Inside the round base of a lobby robot, this part carries the two front castors below and two circuit boards above, and keeps the battery from sliding forward. From the robot's vertical axis, x forward and y to the left in mm, it rests on M5 spacers at (94, ±94) and (126, 0). The castors bolt on at (114, ±50), each by four M4 screws on a 34 mm square through a 2 mm flange. One board stands on four standoffs at x 79.5 and 146.5, y 7.5 and 82.5; the other at x 89.5 and 138.5, y -4 and -62. The battery's front face is at x 58, 78 mm wide. The body shell's inside lies at radius 200, and the tyres begin at y ±112. If the robot tips, one castor may take 180 N. We build 1,500 a year.

One flat plate does all three jobs, so I laser-cut it from 4 mm S235, tap it in a jig and zinc-plate it. Dies would not pay at this number.

The plate runs from x 72 to 158 and is 202 mm wide, with its outer corners cut off by 14 mm, well inside the shell and short of the tyres. Between a corner spacer and the middle one, 180 N on a castor bends it with about 180 x 50 x 44 / 94 = 4.2 N m. Over 86 mm of width that is 18 MPa, so strength is no issue. The thread asks for the thickness: 4 mm gives the castors' M4 screws a full diameter of engagement without nuts.

Two fingers, 22 mm wide, reach back to x 59. That leaves 1 mm to the battery for a rubber edge trim. The standoffs are clinched into 4.2 mm holes, so the boards are screwed on from above.

The model, in FreeCAD:

```python
"""Front shelf, drawn with x forward and y to the left, its underside at z 0.

PROPS, SIDES, the castors and the boards are listed with x to the rear and y to the right; their holes are turned round to suit."""

import FreeCAD as App
import Part
from FreeCAD import Vector

CLEAR = {2.5: 2.9, 3: 3.4, 4: 4.5, 5: 5.5, 6: 6.6}  # ISO 273 medium
PLATE = 4
SHELF_IN = 72
FRONT_SHELF_OUT = 158
SHELF_HALF = 101
SHELF_CORNER = 14
PILLAR_X, PILLAR_Y = 94, 94
PROPS = [(-126, 0), (144, 0)]
BATTERY = (116, 78, 86)
FINGER_X, FINGER_Y, FINGER_W = BATTERY[0] / 2 + 1, 25, 22  # the shelves hold the pack fore and aft
FRONT_CASTOR, REAR_CASTOR = (-114, 50), (138, 66)
CASTOR_HOLES = 34
MOTION_BOARD, MOTION_AT = (76, 84), (-113, -45)
COMPUTER, COMPUTER_AT, COMPUTER_PITCH, COMPUTER_EDGE = (56, 85), (-114, 43), (49, 58), 3.5  # Raspberry Pi format: the holes start 3.5 from the end without sockets
BOARD_EDGE = 4.5


def four(x, y, middle=(0, 0)):
    return [(middle[0] + i * x, middle[1] + j * y) for i in (-1, 1) for j in (-1, 1)]


def board_holes(size, middle=(0, 0)):
    return four(size[0] / 2 - BOARD_EDGE, size[1] / 2 - BOARD_EDGE, middle)


SIDES = (-1, 1)  # left, right
PILLARS = four(PILLAR_X, PILLAR_Y)
CASTORS = [(x, side * y) for x, y in (FRONT_CASTOR, REAR_CASTOR) for side in SIDES]
CASTOR_SCREWS = [at for middle in CASTORS for at in four(CASTOR_HOLES / 2, CASTOR_HOLES / 2, middle)]
FRONT_SHELF_TAPS = {4: [(-x, -y) for x, y in CASTOR_SCREWS[:8]]}
MOTION_HOLES = board_holes(MOTION_BOARD, MOTION_AT)
COMPUTER_HOLES = four(COMPUTER_PITCH[0] / 2, COMPUTER_PITCH[1] / 2, (0, COMPUTER_EDGE + (COMPUTER_PITCH[1] - COMPUTER[1]) / 2))
COMPUTER_SCREWS = [(COMPUTER_AT[0] + x, COMPUTER_AT[1] + y) for x, y in COMPUTER_HOLES]
CLINCH_HOLE = 4.2  # self-clinching standoffs M2.5 and M3


def cylinders(holes):
    """Cutters through the plate for holes from {diameter: places}."""
    return [Part.makeCylinder(d / 2, PLATE + 2, Vector(x, y, -1)) for d, places in holes.items() for x, y in places]


def round_corners(shape, radius):
    """The shape with its upright edges rounded."""
    return shape.makeFillet(radius, [e for e in shape.Edges if e.BoundBox.ZLength > PLATE / 2])


out = FRONT_SHELF_OUT
prop = PROPS[0]
holes = {CLINCH_HOLE: [(-x, -y) for x, y in MOTION_HOLES + COMPUTER_SCREWS], **FRONT_SHELF_TAPS}

half = [(SHELF_IN, SHELF_HALF), (out - SHELF_CORNER, SHELF_HALF), (out, SHELF_HALF - SHELF_CORNER)]
points = [Vector(x, -y, 0) for x, y in half] + [Vector(x, y, 0) for x, y in half[::-1]]
outline = Part.Face(Part.makePolygon(points + points[:1]))
plate = round_corners(outline.extrude(Vector(0, 0, PLATE)), 4)

fingers = []
for y in (-FINGER_Y, FINGER_Y):
    finger = Part.makeBox(2 * (SHELF_IN - FINGER_X), FINGER_W, PLATE, Vector(FINGER_X, y - FINGER_W / 2, 0))
    fingers.append(round_corners(finger, 1))
plate = plate.multiFuse(fingers).removeSplitter()

plate = plate.cut(cylinders({CLEAR[5]: [*PILLARS[2:], (abs(prop[0]), 0)], **holes}))

result = plate
Part.show(result)
```
